- A glowing line round the rear half of a shop robot's body, seen from behind and from the right, that shows shoppers its state.
- Datum: the body's middle, x left, y to the rear, in mm.
- Below it lies a flat plate, 4 inside the body's outline. That outline passes (−250, 0) and (0, 239), with corners near (±241, 221) rounded to 32.
- The front half's strip meets it at y = 0 on the right. On the left the mast needs all below y = 136.
- Light comes from a 10 mm wide LED tape that stands on edge inside.
- Feet of two cover brackets stand on it and are clamped through it: M4 at (−228, 12) and (222, 150). Two more M4 bolts at (±165, 208.5).
- 15 to 30 °C. 200 a year.

Opal acrylic scatters the light of single LEDs into an even line, and a sheet of it can be laser-cut to the body's curve without a tool.

The strip is 12 mm thick, so the 10 mm tape sits wholly behind its inner edge. It is 32 mm wide; the light has that far to spread before it leaves at the outer edge, which follows the body's outline.

The brackets' feet stand on it, so it is also a spacer under clamping load. Solid sheet carries that where a hollow diffuser would be crushed.

Its four holes are 5.5 mm for M4 screws. Acrylic grows about 0.05 mm more per metre and degree than the aluminium below. Over the 470 mm between its outermost screws and 15 K that is under 0.4 mm, and each screw has 0.75 mm of play. It ends 0.25 mm short of the seam on the right, and at y = 136 beside the mast.

The part in FreeCAD (millimetres):

```python
"""Rear light strip."""

import math
import FreeCAD as App
import Part
from FreeCAD import Vector

STRIP_LOW, STRIP_THICK = 262, 12
STRIP_TOP = STRIP_LOW + STRIP_THICK
SEAM = 628
WALL = 3
CORNER = 32
JOINT_GAP = 1
SEATED = WALL + 0.05
FRONT = [(-301, STRIP_LOW), (-269, SEAM), (-215, 915)]
REAR = [(239, STRIP_LOW), (213, SEAM), (200, 830)]
FLANK_LOW, FLANK_SEAM = 250, 223
BOW_REACH = 300
END_BOW = 28
SIDE_BOW = 17
SEAM_DRAFT, DRAFTED_BOW = 1.3, 9  # draft and bow of the moulded covers above, whose brackets stand on the strip
STRIP_WIDTH, STRIP_SCREW_INSET = 32, 22
MAST_HALF = 135
CLEAR = {3: 3.4, 4: 4.5, 5: 5.5, 6: 6.6, 8: 9}
STRAP_HOLE = 18
STRAP_Y = (13, 151)


def tan(degrees):
    return math.tan(math.radians(degrees))


def on_arc(points, v):
    """The first coordinate of the arc through three points, where its second one is v."""
    arc = Part.ArcOfCircle(*[Vector(a, b, 0) for a, b in points])
    centre = arc.Center
    return centre.x + math.copysign(math.sqrt(arc.Radius ** 2 - (v - centre.y) ** 2), points[1][0] - centre.x)


def bow(size, u):
    return size * (u / BOW_REACH) ** 2


def end_y(way, x, z):
    """The front (way -1) or the rear (way 1)."""
    return on_arc(FRONT if way < 0 else REAR, z) - way * bow(END_BOW, x)


def ridge(y):
    """How far the side of the rear half has fallen back from the seam."""
    return y * tan(SEAM_DRAFT) + bow(DRAFTED_BOW, y)


def lower_x(z):
    return FLANK_LOW + (FLANK_SEAM - FLANK_LOW) * (z - STRIP_LOW) / (SEAM - STRIP_LOW)


def strap_foot(side, y):
    """The screw hole of a strap that stands on the strip, against the side wall at y."""
    slope = tan(SEAM_DRAFT) + 2 * DRAFTED_BOW * y / BOW_REACH ** 2
    normal = Vector(side, slope, (FLANK_LOW - FLANK_SEAM) / (SEAM - STRIP_LOW)).normalize()
    lean = math.asin(normal.z)
    level_out = Vector(side, slope, 0).normalize()
    wall = Vector(side * (lower_x(STRIP_TOP) - ridge(y)), y, 0)
    return wall - level_out * (SEATED / math.cos(lean) + STRAP_HOLE)


STRAP_FEET = [strap_foot(side, y) for side, y in zip((-1, 1), STRAP_Y)]
STRIP_HOLES = [Vector(x, end_y(1, x, STRIP_LOW) - STRIP_SCREW_INSET, 0) for x in (-165, 165)]


def middle(arc):
    return arc.value((arc.FirstParameter + arc.LastParameter) / 2)


def inward(arc, point):
    return (arc.Center - point).normalize()


def rounding(last, side, tip, radius):
    """Start, middle and end of the arc that rounds the corner between two outward bowed sides."""
    a, b = last.Radius - radius, side.Radius - radius
    across = side.Center - last.Center
    distance = across.Length
    across.normalize()
    along = (a ** 2 - b ** 2 + distance ** 2) / (2 * distance)
    height = math.sqrt(a ** 2 - along ** 2)
    foot = last.Center + across * along
    offset = Vector(-across.y, across.x, 0) * height
    centre = min((foot + offset, foot - offset), key=lambda p: (p - tip).Length)
    out_last = (centre - last.Center).normalize()
    out_side = (centre - side.Center).normalize()
    return (centre + out_last * radius,
            centre + (out_last + out_side).normalize() * radius,
            centre + out_side * radius)


def bowed(points, radius, inset=0):
    """An outline, anticlockwise: corner, middle of a side, corner and so on, with its corners rounded."""
    ring = [Vector(x, y, 0) for x, y in points]
    ring.append(ring[0])
    corners = ring[:-1:2]
    sides = [Part.ArcOfCircle(*ring[k:k + 3]) for k in range(0, len(points), 2)]
    count = len(sides)
    tips = []
    for k, corner in enumerate(corners):
        n1, n2 = inward(sides[k - 1], corner), inward(sides[k], corner)
        tips.append(corner + (n1 + n2) * (inset / (1 + n1.dot(n2))))
    middles = [middle(side) + inward(side, middle(side)) * inset for side in sides]
    arcs = [Part.ArcOfCircle(tips[k], middles[k], tips[(k + 1) % count]) for k in range(count)]
    rounds = [rounding(arcs[k - 1], arcs[k], tips[k], radius - inset) for k in range(count)]
    edges = []
    for k in range(count):
        edges.append(Part.Arc(*rounds[k]).toShape())
        edges.append(Part.Arc(rounds[k][2], middles[k], rounds[(k + 1) % count][0]).toShape())
    return Part.Face(Part.Wire(edges))


def plan(z, inset):
    """The body's outline at a level of the lower covers, drawn in by inset."""
    tips = {}
    for way in (-1, 1):
        x = lower_x(z)
        for _ in range(4):
            y = end_y(way, x, z)
            x = lower_x(z) - bow(SIDE_BOW, y)
        tips[way] = (x, y)
    (fx, fy), (rx, ry) = tips[-1], tips[1]
    points = [(-fx, fy), (0, end_y(-1, 0, z)), (fx, fy), (lower_x(z), 0), (rx, ry), (0, end_y(1, 0, z)), (-rx, ry), (-lower_x(z), 0)]
    return bowed(points, max(CORNER, inset + 10), inset)


MAST_CLEAR = MAST_HALF + JOINT_GAP


def strip_ring(outer, inner):
    """Half a ring round the body, from the seam to the mast."""
    up = Vector(0, 0, STRIP_THICK)
    ring = plan(STRIP_LOW, outer).extrude(up).cut(plan(STRIP_LOW, inner).extrude(up))
    ring = ring.cut(Part.makeBox(800, 400.25, STRIP_THICK, Vector(-400, -400, 0)))
    return ring.cut(Part.makeBox(400, 2 * MAST_CLEAR, STRIP_THICK, Vector(0, -MAST_CLEAR, 0)))


strip = strip_ring(0, STRIP_WIDTH)
for place in STRAP_FEET + STRIP_HOLES:
    strip = strip.cut(Part.makeCylinder(CLEAR[5] / 2, STRIP_THICK, place))

result = strip
Part.show(result)
```
